What touches the ground under our drone is the ends of two skid tubes. Each end needs a foot that protects it, grips smooth surfaces and keeps water and dirt out of the tube. The tube is carbon fibre, 20 mm outside and 17.6 mm inside, cut square; take its end face and axis as datum. Another fitting on the same skid reaches 12.7 mm from the axis, and on flat ground it has to stay clear. The foot should go on by hand without glue and not fall off in flight. In a hard landing one foot may take 154 N. It lives outdoors, in sun and from −20 to 50 °C. We need 40,000 a year.

Sun, ozone and cold point to EPDM. It is pressed between two halves round a core pin.

The bore is 19.4 mm, so it stretches by 3% over the 20 mm tube and holds by friction along 16 mm. A closed end, 3 mm thick, covers the cut fibres and keeps dirt out.

The outside is 32 mm across. That puts the ground 16 mm from the axis and lifts the neighbouring fitting clear by 3.3 mm. The stretch over the tube adds about 0.2 mm. A hard landing uses most of that: 154 N bears on about 12 x 15 mm of rubber, which is 0.9 MPa. At a stiffness of about 5 MPa the 6 mm wall squeezes by 1.1 mm on average and 1.6 mm in the middle. The other 1.9 mm is left for the bending of the tube, which is about 1 mm over the 140 mm that it stands out of the fitting. With an outside of 26 mm the thinner wall squeezes by only 1 mm, but the fitting stands just 0.5 mm clear and strikes the ground. The price of the larger size is about 6 g a foot.

The front edge is rounded by 2.5 mm so that it slides over stones. The rear edge is bevelled, and a shallow groove, 0.8 mm deep, runs round the outside near the end.

The part in CadQuery (millimetres):

```python
"""Skid cap."""

import cadquery as cq

SKID_D = 20
FOOT_D = 32  # keeps the neighbouring fitting off the ground in a hard landing
FOOT_L = 19

r, bore = FOOT_D / 2, SKID_D / 2 - 0.3
foot = (
    cq.Workplane("XZ")
    .polyline([(0, 3), (0, 0), (bore, 0), (bore, 3 - FOOT_L), (r - 1, 3 - FOOT_L), (r, 5 - FOOT_L), (r, -5), (r - 0.8, -4), (r, -3), (r, 3)])
    .close()
    .revolve(360, (0, 0, 0), (0, 1, 0))
    .faces(">Z")
    .edges()
    .fillet(2.5)
)

result = foot
```
